We need 600 a year of the part that separates the two halves of a console pivot and gives it a steady drag. The console carries a monitor and a keyboard on three such upright pivots, moved by hand through ±60°.

Take the pivot's axis as datum. The halves have flat metal faces 44 mm across; on one pivot one is only 40 mm. A steel journal on the axis takes the tipping moment. Its collar, 18 mm across, stands 0.7 mm out of one face and must not touch the other. An 8 mm stop pin, 15 mm from the axis, stands 8 mm out of the lower face. It runs in an arc groove in the upper half, 8.4 mm wide and 31 mm long between its end centres.

A wave spring presses the halves together with 120 N. The monitor adds up to 80 N, arms and trays about 60 N (estimate). The room is clean, so no grease.

This is a dry sliding face that also sets the gap between two arms.

I choose acetal, which slides on metal without grease. The part is flat, so it is laser-cut from 1 mm sheet.

- **Thickness:** 1 mm keeps the halves 0.3 mm clear of the 0.7 mm collar. The load therefore goes through the plastic and not through the steel.
- **Bore:** 18.4 mm, 0.2 mm clear of the collar all round.
- **Pin hole:** 8.2 mm, 15 mm off the axis. The stop pin holds the washer to the lower half, so the sliding always takes place on its upper face. A web of 15 - 4.1 - 9.2 = 1.7 mm remains between this hole and the bore.
- **Outside:** 44 mm, flush with the arms, for the largest rubbing face.

On the 40 mm face, less bore and groove, about 675 mm² carries the load: 260 / 675 = 0.39 MPa, which is little for acetal.

The part in CadQuery (millimetres):

```python
"""Friction washer."""

import cadquery as cq

LINK_WIDTH = 44
WASHER = 1
STOP_RADIUS = 15
PIVOT_PIN = (8, 24)
STOP_PLAY = 0.2
JOURNAL_COLLAR = (18, 0.7)


result = (
    cq.Workplane("XY")
    .circle(LINK_WIDTH / 2)
    .circle((JOURNAL_COLLAR[0] + 0.4) / 2)
    .extrude(-WASHER)
    .cut(
        cq.Workplane("XY")
        .center(-STOP_RADIUS, 0)
        .circle((PIVOT_PIN[0] + STOP_PLAY) / 2)
        .extrude(-WASHER)
    )
)
```
